- Holds a fixed bar that turns a 400 mm film web through 90 degrees, low in a robot cell.
- The bar: 25 across, 670 long, an M6 thread in each end. It lies level at 45 degrees to the web.
- Support: a steel tube with a flat top 160 wide, running square to the incoming web.
- Datum: a point on the middle line of the tube's top. The bar's axis is 72 above it, and the bar's middle lies 19.6 from it along the bar, toward the side that the web comes from.
- The web must be adjustable sideways by about 10 each way.
- Load: allow 100 N, level and square to the bar.
- Dry and dusty, reached only by kneeling.
- 12 a year.

A U of 5 mm strip does the whole job: a base on the tube and two legs 84 high, with the 670 bar between them. It is laser cut from 304 and folded twice at an inside radius of 7.

The load pushes along the strip's 34 mm width, its stiff direction. Each leg sees 50 N at 72 height, 3.6 N m, which is about 4 MPa at the foot. The base works harder, as its longer arm reaches 287 past the screw. There the 50 N bends it with 14.4 N m, 15 MPa, and the leg twists it with 3.6 N m, 14 MPa. Together that is under 30 MPa, where 304 yields at about 200, and the bar gives by less than 1 mm.

Moving the bar square to its axis shifts the web by 1.41 times as much. Slots 20.6 long for the M6 end screws give 7 each way, so the web moves 10. Both screws are reached from the ends without lifting the bar out.

Two 9 mm holes, 140 apart, hold the base. Their middle is 19.6 off the cradle's own, so that they stay over the tube while the bar sits where the web needs it.

The part in CadQuery (millimetres):

```python
"""Turning cradle. The origin is on the tube's top, under the bar's middle, with y along the bar; the brief's datum lies at y = 19.6."""

from math import cos, pi, radians
import cadquery as cq

CLEARANCE = {6: 6.6, 8: 9}
UNWINDER_W = 670
SILL_TOP = 90
FILM_Z = 150
WEB_BAR_D = 25  # the bar's diameter
TURNING_DRIFT = pi * WEB_BAR_D / 2 * cos(radians(45))  # half a wrap carries the web so far toward -x and toward +y
TURNING_SET = 7  # the bar's slots shift the web 10 each way
t = 5
high = 84
bend = 7

half = UNWINDER_W / 2 + t
datum = TURNING_DRIFT * cos(radians(45))

# Bent sheet
inside = (
    cq.Workplane("XY", origin=(0, 0, t))
    .box(34, UNWINDER_W, high - t, centered=(True, True, False))
    .edges("|X and <Z")
    .fillet(bend)
)
cradle = (
    cq.Workplane("XY")
    .box(34, 2 * half, high, centered=(True, True, False))
    .edges("|X and <Z")
    .fillet(bend + t)
    .cut(inside)
)

# The bar's slots
slots = (
    cq.Workplane("XY", origin=(0, 0, FILM_Z + 12 - SILL_TOP))
    .box(2 * TURNING_SET + CLEARANCE[6], 2 * half, CLEARANCE[6])
    .edges("|Y")
    .fillet(3.2)
)
cradle = cradle.cut(slots)

# Screw holes, about the datum
result = (
    cradle.copyWorkplane(cq.Workplane("XY", origin=(0, datum, t)))
    .pushPoints([(0, -70), (0, 70)])
    .hole(CLEARANCE[8], t)
)
```
